- Fixed end of a pipette controller's nose: it holds the screw-on cone and leads air from the filter to a hose.
- Datum: underside at z = 0, where the rim of a 25 mm filter is clamped.
- Cone: female thread 27 x 1.5 mm, engaged from z = 0 to 5, tightened with about 250 N mm.
- Rubber adapter on the filter: flange 15 x 1 mm at z = 0; sealing ribs of 9.4 mm, squeezed 0.2 mm a side, between z = 3.3 and 7.3; end at z = 8, pressed in 0.2 mm. Fingers must get behind the flange.
- Housing: two halves close round the mount with a 2 mm wall at about z = 6 to 8, in a hexagonal opening of 13.2 mm across flats.
- Hose: silicone, 2.3 mm bore, leaves sideways at z = 12.1 and is pushed on 4 mm.
- 0.4 bar either way; ethanol wipes; 10,000 a year.

Tightening the cone tries to spin this piece, so the neck in the housing is a hexagon, 13 mm across flats. Its sides are 7.5 mm long, and 250 N mm becomes a couple of about 33 N on them. A 17 mm flange inside and the threaded skirt outside trap the wall, with no screws.

I mould it in polypropylene. The mould splits along the axis, so thread and neck come free without unscrewing; slides form the underside and the hose spigot's airway.

The underside has a recess 22.4 mm wide and 2.8 mm deep. It leaves 1.8 mm behind the adapter's flange to pull it by, and a rim that still overlaps the filter's case by 1.3 mm. Above it a socket of about 9 mm squeezes the adapter's ribs, and its floor at z = 7.8 presses the end by 0.2 mm.

The spigot is 2.7 mm with a 3.0 mm barb, to stretch the hose. Its airway is 1.1 mm at the tip and narrows with its draft to about 0.92 mm at the central bore.

The model, in build123d:

```python
"""Nose mount."""

from build123d import *

SPIGOT_D = 2.7
AIR_D = 0.9
HOSE_BORE = 2.3
BARB_D, BARB_TIP, BARB_L = 1.3 * HOSE_BORE, 2.2, 1.2
THREAD_D = 27
SKIRT_H = 5.9
ADAPTER_D = 9
ADAPTER_L = 8
SQUEEZE = 0.2
NECK_AF = 13
NECK_H = 2.4
MOUNT_H = 14.3
MOUNT_PORT, MOUNT_TIP, MOUNT_AIR = Pos(0, 0, 12.1) * Rot(0, 90, 0), 11.5, 1.1


def turned(*profile):
    """A body of revolution about z through (radius, z) corners."""
    with BuildPart() as body:
        with BuildSketch(Plane.XZ):
            Polygon(*profile, align=None)
        revolve(axis=Axis.Z)
    return body.part


def spigot(tip):
    """A barbed tail for the silicone hose, along z."""
    return turned((0, 0), (SPIGOT_D / 2, 0), (SPIGOT_D / 2, tip - BARB_L), (BARB_D / 2, tip - BARB_L), (BARB_TIP / 2, tip), (0, tip))


def airway(tip, d=AIR_D):
    """The bore of a spigot, drafted."""
    return turned((0, 0), (d / 2 - 0.12, 0), (d / 2, tip), (0, tip))


rim, socket, collar = THREAD_D / 2, ADAPTER_D / 2, SKIRT_H + NECK_H
with BuildPart() as mount:
    add(turned((0, 0), (rim - 0.4, 0), (rim, 0.4), (rim, SKIRT_H - 0.3), (6, SKIRT_H + 0.1), (6, collar - 0.15), (8.5, collar),
               (8.5, collar + 1.6), (6, collar + 2), (6, MOUNT_H - 1), (5, MOUNT_H - 0.3), (0, MOUNT_H)))
    with BuildSketch(Plane.XY.offset(SKIRT_H - 0.5)):
        RegularPolygon(NECK_AF / 2, 6, major_radius=False)
    extrude(amount=NECK_H + 1)
    with Locations(MOUNT_PORT):
        add(spigot(MOUNT_TIP))
        add(airway(MOUNT_TIP, MOUNT_AIR), mode=Mode.SUBTRACT)
    recess, floor = SKIRT_H - 3.1, ADAPTER_L - SQUEEZE
    add(turned((0, 0), (rim - 2.3, 0), (rim - 2.4, recess), (socket + 0.35, recess), (socket + 0.05, recess + 0.5), (socket - 0.05, floor),
               (3.2, floor), (3.1, MOUNT_H - 1.6), (0, MOUNT_H - 1.6)), mode=Mode.SUBTRACT)

result = mount.part
```
